At the front of a 200 g quadcopter, an upright plate on each side holds a tilting camera and takes the first blow from a wall; this is the right one as seen from in front, 3,000 a year. Measured from the camera's pivot, the floor's top face lies 9 mm below and the roof's underside 13 mm above, the floor is 3 mm thick and the roof 2 mm, both end 3.2 mm behind the pivot, and M2 screws come through both at 6 and 11 mm behind it and 2.3 mm outside the camera's side, reaching 4 mm in. The camera case has an M2 thread on the pivot and a 0.3 mm washer against this plate, the pilot sets its angle by hand, and its lenses reach 17 mm from the pivot; a frontal stop may put 100 N on each plate.

A wall has to meet this plate before it meets glass. Its front is a round of 14 mm radius that reaches 17.5 mm ahead of the pivot, about half a millimetre beyond the lens.

I mill it from 4 mm 7075, which leaves 1 mm of metal on either side of the M2 threads in its edges, and anodise it. A window in the round leaves a 3.5 mm rim. Even taken as a straight bar, built in over 21 mm, the chamfered rim sees 100 x 21 / 8 / 7.5 = 35 MPa.

Ahead of the floor and roof the plate is 28 mm high and covers their ends. Behind, two seats reduce it to the 22 mm between them. A notch at the back leaves two lugs 7 mm high, enough for threads drilled 5.7 mm deep.

The pivot hole is 2.2 mm with a counterbore 4.2 mm wide and 2 mm deep, so the screw's head lies flush. That one screw is pivot and clamp.

The part in build123d (millimetres):

```python
"""Right nose plate. The nose points to -y, z is up and +x faces away from the camera; the camera's pivot is at y = -47.5, z = 14, and x = 0 is the middle of the plate's thickness."""

from build123d import *

M2 = 2
M2_CLEAR = 2.2
CAP_HEAD_H = 2
TAP_DRILL, TAP_DEPTH, DRILL_DEPTH = 1.6, 4.8, 5.7
BOTTOM_T, TOP_T, BODY_H = 3, 2, 22
BOTTOM_Z = CAP_HEAD_H
DECK_Z = BOTTOM_Z + BOTTOM_T
ROOF_Z = DECK_Z + BODY_H
TOP_Z = ROOF_Z + TOP_T
FRAME_SCREW_Y = (36.5, 41.5)
SIDE_T, SIDE_CHAMFER, SIDE_CORNER_R = 4, 0.5, 1.5
SIDE_FROM, SEAT_TO = 33.5, 44.6
NOSE_R, NOSE_Y = 14, -51
NOSE_Z = TOP_Z - NOSE_R
NOSE_RIM, NOSE_WINDOW_Y = 3.5, -51.5  # window
WAIST_W, WAIST_DEPTH = 8, 7.5  # notch between the screw lugs
PIVOT_Y, PIVOT_Z, PIVOT_BORE_D, PIVOT_BORE_H = -47.5, 14, 4.2, 2


def nose_outline():
    """The nose plate from the side (y, z), before its two seats are cut."""
    with BuildSketch() as outline:
        with Locations((NOSE_Y, NOSE_Z)):
            Circle(NOSE_R)
            Rectangle(-NOSE_Y - SIDE_FROM, 2 * NOSE_R, align=(Align.MIN, Align.CENTER))
        with Locations((-SIDE_FROM, DECK_Z + BODY_H / 2)):
            SlotOverall(2 * WAIST_DEPTH, WAIST_W, mode=Mode.SUBTRACT)
        fillet(outline.vertices().group_by(Axis.X)[-1], SIDE_CORNER_R)
    with BuildSketch() as window:
        with Locations((NOSE_Y, NOSE_Z)):
            Circle(NOSE_R - NOSE_RIM)
        with Locations((NOSE_WINDOW_Y, NOSE_Z)):
            Rectangle(2 * NOSE_R, 2 * NOSE_R, align=(Align.MIN, Align.CENTER), mode=Mode.SUBTRACT)
        fillet(window.vertices().group_by(Axis.X)[-1], 2)
    return outline.sketch - window.sketch


def blind_thread():
    """The room of a blind M2 hole: thread, core hole and drill point, downward from z = 0."""
    with BuildPart() as hole:
        with BuildSketch(Plane.XZ):
            Polygon((0, 0), (M2 / 2, 0), (M2 / 2, -TAP_DEPTH), (TAP_DRILL / 2, -TAP_DEPTH), (TAP_DRILL / 2, -DRILL_DEPTH),
                    (0, -DRILL_DEPTH - 0.3 * TAP_DRILL), align=None)
        revolve(axis=Axis.Z)
    return hole.part


def side_plate(outline, end):
    hole = blind_thread()
    with BuildPart() as plate:
        extrude(Plane.YZ * outline, SIDE_T / 2, both=True)
        chamfer(plate.faces().filter_by(Axis.X).edges(), SIDE_CHAMFER)
        with Locations([Pos(0, end * y, z) * Rot(X=flip) for y in FRAME_SCREW_Y for z, flip in ((ROOF_Z, 0), (DECK_Z, 180))]):
            add(hole, mode=Mode.SUBTRACT)
    return plate.part


side = 1

blank = side_plate(nose_outline(), -1)
with BuildPart() as plate:
    add(blank)
    for z, align in ((ROOF_Z, Align.MIN), (DECK_Z, Align.MAX)):
        with Locations((0, -SEAT_TO, z)):
            Box(2 * SIDE_T, NOSE_R, NOSE_R, align=(Align.CENTER, Align.MIN, align), mode=Mode.SUBTRACT)
    with Locations(Plane((side * SIDE_T / 2, PIVOT_Y, PIVOT_Z), z_dir=(side, 0, 0))):
        CounterBoreHole(M2_CLEAR / 2, PIVOT_BORE_D / 2, PIVOT_BORE_H)

result = plate.part
```
